One air cylinder shuts both jaws of a clamp. Its rod points down and carries the piece I need from you, which pulls on two pairs of links.

The rod ends in an M36 x 2 thread, with a locknut 55 mm across flats above your part. Zero is the rod's axis at the height of the link pins. The pins are 20 mm in diameter, level, and 90 mm to each side. At each pin one link lies on either side of your part, their inner faces 33 mm apart. The links' ends are round, 44 mm wide, and swing from about 15 to 60 degrees below level, outward.

The cylinder pulls with 15.1 kN at most, shared by both sides, and each pair of links then pulls with up to 16.8 kN. It lives indoors, unpainted. 120 a year.

It is a beam with 7.5 kN at each end and the rod in the middle, so I mill it from solid S355 and zinc plate it.

The whole part is 48 mm high. The arms are 32 mm thick, which leaves the links 0.5 mm of play on each side. Their ends are rounded about the pins, with 14 mm of steel left round each hole. In the holes the pressure is 16,800 / (20 x 32) = 26 MPa.

The thread would weaken a 32 mm bar, being wider than it is. The middle is therefore a block of 76 x 60 mm, which also seats the 55 mm locknut. Beside the M36 hole, the bending stress is 7,540 x 90 / 9,200 = 74 MPa, the highest in the part, and the links' outward pull of 15 kN adds 13 MPa. Where the arms leave the block it is 32 MPa, and 11 mm radii ease the corners there. The block ends 30 mm short of the links' round ends, so they swing freely.

The model, in build123d:

```python
"""Crosshead."""

from build123d import *

G34 = (26.44, 1.814)
CLAMP_CYL = dict(bore=200, stroke=100, cap=220, cap_t=58, length=305, ties=175, tie=16, rod=40, boss=75, boss_l=70, thread=36, thread_l=72, nut=18, port=G34)
PIN_D = 20
CROSS_X, CROSS_H, CROSS_W, CROSS_TONGUE, CROSS_MIDDLE, CROSS_R = 90, 48, 60, 32, 76, 11


def crosshead_plan():
    with BuildSketch() as plan:
        Rectangle(2 * CROSS_X + CROSS_H, CROSS_TONGUE)
        Rectangle(CROSS_MIDDLE, CROSS_W)
        fillet(plan.vertices().filter_by(lambda v: abs(v.X) < CROSS_X and abs(v.Y) < CROSS_W / 2 - 1), CROSS_R)
    return plan.sketch


with BuildPart() as part:
    extrude(crosshead_plan(), amount=CROSS_H / 2, both=True)
    with BuildSketch(Plane.XZ):
        SlotCenterToCenter(2 * CROSS_X, CROSS_H)
        with GridLocations(2 * CROSS_X, 0, 2, 1):
            Circle(PIN_D / 2, mode=Mode.SUBTRACT)
    extrude(amount=CROSS_W, both=True, mode=Mode.INTERSECT)
    Hole(CLAMP_CYL["thread"] / 2)  # M36 x 2

result = part.part
```
